A machining slide's saddle is held down by one such part on each side, reaching under the guide way. The same part must fit both sides. Datum: the saddle's underside, and y outward from the slide's centre.

- Saddle: 300 mm long, seat y 96.5–125; five M10 threads, 21 deep, at y 111, 60 apart about the middle
- Way: underside 1.53 mm above the datum, y 75–95
- A 1.5 mm sliding liner, y 77–95, is bonded to this part; running play 0.03 mm
- Base wall at y 75; base flange 65 mm below the datum
- Oil: arrives at y 102, 130 mm behind the saddle's middle; needed by the liner at y 86
- Inductive switches, 34 mm below the datum at y 84–94, range 2 mm, must see it along the saddle's full length
- On the switches' side only: their rail, screwed to the wall at y 75–84, its top also 34 mm below the datum; cable clips near the base's rear end, y 75–91, tops 50.5 mm below; an oil hose that loops up beside the bar at y 129–137
- Lift: 2 kN at full feed, 4 kN in a jam
- Must come out sideways on the built slide, once any switches under it are off
- Coolant; 300 a year

Seat and liner can share one plane: the 1.5 liner under a way 1.53 up leaves the 0.03 play. So the part is a plain C45 bar, 300 × 48 × 33, whose whole top is one face to grind. Fine correction comes from grinding the seat or scraping the liner.

The 48 width spans y 77 to 125 and clears the wall by 2 mm. The 33 thickness puts the underside 1 mm from the switches. It is ample for strength: 4 kN on a 25 mm arm bends the bolt row at about 2 MPa.

Five plain 11 mm holes take hexagon bolts, which a spanner reaches from the side. With M10×50 bolts, an 18 mm drop frees their tips, and the bar then slides out over the flange. Switches under it must come off first, as they stand only 1 mm below. That alone does not free the bar on their side: their rail stands as close and reaches 7 mm under it, and the oil hose crosses its way out. There, run the saddle to the front, clear of the cable clips, while the switches are still on, as they limit its travel. Then switch off the drive, take off the switches and their rail, and uncouple the hose.

Oil crosses through two 4 mm holes, drilled at 25 degrees from the top to meet in a V, so no plug is needed. A pair at each end lets the bar be turned round for the other side. Phosphate protects the unground faces.

The part in CadQuery (millimetres):

```python
"""Keeper. The screws stand on y = 0, and z = 0 bears on the saddle."""

from math import cos, radians, sin
import cadquery as cq

CLEARANCE = {3: 3.4, 4: 4.5, 5: 5.5, 6: 6.6, 8: 9, 10: 11, 12: 13.5}
WAY_OUT = 95
SADDLE_L = 300
SADDLE_W = 250
KEEPER_W = 48
KEEPER_T = 33
KEEPER_Y = 111
KEEPER_XS = [60 * k for k in range(-2, 3)]  # hexagon bolts, which a spanner reaches from the side, over the flange
STRIP_W = KEEPER_W - (SADDLE_W / 2 - WAY_OUT)
STRIP_Y = WAY_OUT - STRIP_W / 2
OIL_X = -130
OIL_D = 4
DUCT_Y = 102
OIL_SLANT = 25  # degrees from the vertical, of the holes that lead from the saddle's duct to the liner


def oil_hole(x, y, lean, depth):
    """An oil hole's drill, started just clear of the top face."""
    a = radians(OIL_SLANT)
    way = cq.Vector(0, lean * sin(a), -cos(a))
    start = cq.Vector(x, y, 0) - way * (OIL_D / 2)
    depth += OIL_D / 2
    along = cq.Plane(origin=start, xDir=(1, 0, 0), normal=cq.Vector(1, 0, 0).cross(way))  # its y is the drill's way
    return (
        cq.Workplane(along)
        .lineTo(OIL_D / 2, 0)
        .lineTo(OIL_D / 2, depth)
        .lineTo(0, depth + 0.3 * OIL_D)  # the drill's point
        .close()
        .revolve(360, (0, 0, 0), (0, 1, 0))
    )


def keeper_oil_holes():
    """Two holes meet in a V, from the saddle's duct to the liner. There is a pair at each end, so that a keeper fits either side."""
    depth = (DUCT_Y - STRIP_Y) / 2 / sin(radians(OIL_SLANT)) + 1
    return [oil_hole(x, y - KEEPER_Y, lean, depth) for x in (OIL_X, -OIL_X) for y, lean in ((DUCT_Y, -1), (STRIP_Y, 1))]


keeper = (
    cq.Workplane("XY")
    .moveTo(0, SADDLE_W / 2 - KEEPER_Y - KEEPER_W / 2)
    .rect(SADDLE_L, KEEPER_W)
    .extrude(-KEEPER_T)
    .pushPoints([(x, 0) for x in KEEPER_XS])
    .circle(CLEARANCE[10] / 2)
    .cutThruAll()
)
for hole in keeper_oil_holes():
    keeper = keeper.cut(hole)

result = keeper
```
